The trunk of a small desk ornament, an insect whose wire limbs are re-posed by hand. It carries everything else. 300 are needed a year.

Datum: the trunk's centre, 45 mm over the table; x to the tail, y to the right, z up (mm).

- Six steel leg wires, 0.8 mm thick, enter level and square to the flanks at y = ±10.25, 7 deep. Left: x -18, -1.5 and 15, at z 1.6, 0.9 and 1.4. Right: x -18, 1 and 20, at z 1.0, 0.3 and 1.1.
- Two like wires enter the back at x -16.5, y ±5, z 4.9, 6 deep, leaning 5° outward.
- Each wire turns by hand and then stays. Legs must hold 1.8 N mm; no wire may come out at 5 N.
- A soft adhesive pad, 18 x 14, sits on the back at x -5.5, y 1, z 4.4. It bridges 0.2 mm of unevenness.
- Nothing below z -10. Mass up to 15 g.
- Dry rooms. It should show a nose and a tail.

The trunk has to grip eight wires and still let them turn, so it is rubber of 60 Shore A with undersize seats. A 0.5 mm hole is stretched by 60% round a 0.8 mm wire. At an estimated 0.8 MPa and a friction of 0.7, a leg seat holds about 9 N and 3.7 N mm, to be tested.

At 300 a year a one-cavity press mould pays, if it stays simple. The block has no cores. It is tumbled, and the seats are drilled afterwards in a jig. Each has a 1.3 mm dimple that leads the wire in.

The block is 20.5 mm wide to meet the flanks and 8.6 mm thick, which leaves about 2.6 mm under the seats in the back. Front leg seats and back seats cross with 1.0 mm of rubber between the drilled holes, the thinnest place. Two bevels that lean the same way, each at 45° to the bowed middle layer, make nose and tail; to the level they stand at about 38° and 52°. The back is hollow along its length, by less than 0.2 mm under the pad.

CAD program (CadQuery, mm):

```python
"""Body."""

import math
import cadquery as cq

LEFT, RIGHT = -1, 1
BODY_L = 54.5  # along the middle layer; about 58 over the rounded tips
BODY_W = 20.5
BODY_T = 8.6
BODY_BEVEL = 45
BODY_BOW = 240  # radius of the middle layer
BODY_EDGE = 1.5  # round the side faces
BODY_TIP = 1.7  # nose and tail
BODY_HEEL = 4  # the blunt ends of the bevels
SEAT_D = 0.5
DIMPLE_D = 1.3
LEG_SEAT = 7  # buried length
LEG_FRONT = -18  # both front roots
LEG_PITCH = {LEFT: 16.5, RIGHT: 19}  # from root to root
LEG_RISE = {LEFT: 0.9, RIGHT: 0.3}  # roots above the middle layer
FRONT, MIDDLE, REAR = range(3)
ANTENNA_SEAT = 6  # buried length
ANTENNA_X = -16.5
ANTENNA_Y = 5
ANTENNA_SPLAY = 5
LEGS = {
    "Left front leg": dict(side=LEFT, place=FRONT, set=-19, tip=1, bends=[
        (9.5, 0, 84, 3), (6.5, 0, 9, 70), (1.5, -10, 18, 60),  # knee, bowed shin
        (6, -155, 95, 3), (0, -15, 180, 2.4)]),  # open hook
    "Left middle leg": dict(side=LEFT, place=MIDDLE, set=4, tip=1, bends=[
        (4, 0, 58, 3), (4, 0, 19, 60),  # knee, bowed shin
        (20.6, -160, 150, 3), (0, 0, 150, 2)]),  # loop on edge
    "Left rear leg": dict(side=LEFT, place=REAR, set=50, tip=3, bends=[
        (4, 0, 55, 4.5), (0, -40, 55, 11), (12, -175, 17, 25),  # knee, thigh, reverse bend
        (16.4, -15, 32, 7), (0, 15, 120, 2), (0, 15, 115, 1.8)]),  # ankle, low loop whose tip passes the shin
    "Right front leg": dict(side=RIGHT, place=FRONT, set=-4, tip=4, bends=[
        (4, 0, 46, 3.5), (0, 55, 52, 6), (7.7, -70, 25, 75),  # knee, bowed shin
        (2, -130, 105, 3), (1, 12, 155, 2.2)]),  # loop whose tip passes the shin
    "Right middle leg": dict(side=RIGHT, place=MIDDLE, set=12, tip=3, bends=[
        (4, 0, 37, 3.5), (1, 10, 72, 13), (0, 155, 43, 20),  # knee, thigh, reverse bend
        (20.6, 45, 115, 2), (0, 0, 105, 1.8)]),  # loop that ends beside the shin
    "Right rear leg": dict(side=RIGHT, place=REAR, set=-22, tip=1.5, bends=[
        (8, 0, 71, 5), (9.5, 10, 15, 50), (14.1, 175, 32, 15),  # knee, bowed shin, ankle
        (1, -15, 150, 2.4), (0, 0, 115, 1.8)]),  # loop with its tip turned in
}
ANTENNAE = {
    "Left antenna": dict(side=LEFT, set=-137, tip=1, bends=[(10, 0, 42, 9.5), (0, 0, 53, 6), (0, 0, 73, 4)]),
    "Right antenna": dict(side=RIGHT, set=122, tip=1, bends=[(5.3, 0, 68, 6.5), (4.5, 0, 59, 11.5), (0, 0, 125, 2.6)]),
}


def on_body(x, rise):
    """Height over the body's middle of the bowed layer that lies `rise` above the middle layer."""
    return BODY_BOW - math.sqrt((BODY_BOW - rise) ** 2 - x**2)


def leg_seat(leg):
    """The mouth of a leg's seat in the body; xDir points out of it."""
    side = leg["side"]
    x = LEG_FRONT + leg["place"] * LEG_PITCH[side]
    return cq.Plane((x, side * BODY_W / 2, on_body(x, LEG_RISE[side])), xDir=(0, side, 0), normal=(0, 0, 1))


def antenna_seat(antenna):
    """The mouth of an antenna's seat in the body; xDir points out of it."""
    splay = math.radians(ANTENNA_SPLAY)
    mouth = (ANTENNA_X, antenna["side"] * ANTENNA_Y, on_body(ANTENNA_X, BODY_T / 2))
    return cq.Plane(mouth, xDir=(0, antenna["side"] * math.sin(splay), math.cos(splay)), normal=(-1, 0, 0))


def seated(wire, seat, buried):
    """The wire with its seat, and its first straight lengthened by what is buried there."""
    (straight, *knee), *others = wire["bends"]
    return {**wire, "seat": seat, "buried": buried, "bends": [(buried + straight, *knee), *others]}


WIRES = {name: seated(leg, leg_seat(leg), LEG_SEAT) for name, leg in LEGS.items()}
WIRES |= {name: seated(antenna, antenna_seat(antenna), ANTENNA_SEAT) for name, antenna in ANTENNAE.items()}


def make_eraser():
    """The body as it leaves the mould."""
    def bowed(along, rise):
        angle = along / BODY_BOW
        return (BODY_BOW - rise) * math.sin(angle), BODY_BOW - (BODY_BOW - rise) * math.cos(angle)

    def edge_at(corner):
        x, z = corner
        return cq.selectors.NearestToPointSelector((x, 0, z))

    half, skew = BODY_T / 2, BODY_T / 2 / math.tan(math.radians(BODY_BEVEL))
    back = bowed(skew - BODY_L / 2, half), bowed(0, half), bowed(skew + BODY_L / 2, half)
    belly = bowed(-skew - BODY_L / 2, -half), bowed(0, -half), bowed(BODY_L / 2 - skew, -half)
    return (
        cq.Workplane("XZ", origin=(0, BODY_W / 2, 0))
        .moveTo(*back[0])
        .threePointArc(back[1], back[2])
        .lineTo(*belly[2])  # tail
        .threePointArc(belly[1], belly[0])
        .close()  # nose
        .extrude(BODY_W)
        .edges(edge_at(back[0]) + edge_at(belly[2])).fillet(BODY_HEEL)
        .edges(edge_at(belly[0]) + edge_at(back[2])).fillet(BODY_TIP)
        .faces("<Y or >Y").edges().fillet(BODY_EDGE)
    )


body = make_eraser()
for wire in WIRES.values():  # seats, each with a dimple that leads its wire in
    seat, depth = wire["seat"], wire["buried"]
    body = body.cut(
        cq.Workplane(seat)
        .polyline([(-depth, 0), (DIMPLE_D / 2, 0), (DIMPLE_D / 2, DIMPLE_D), ((SEAT_D - DIMPLE_D) / 2, SEAT_D / 2), (-depth, SEAT_D / 2)])
        .close()
        .revolve(360, (0, 0), (1, 0))
    )

result = body
```
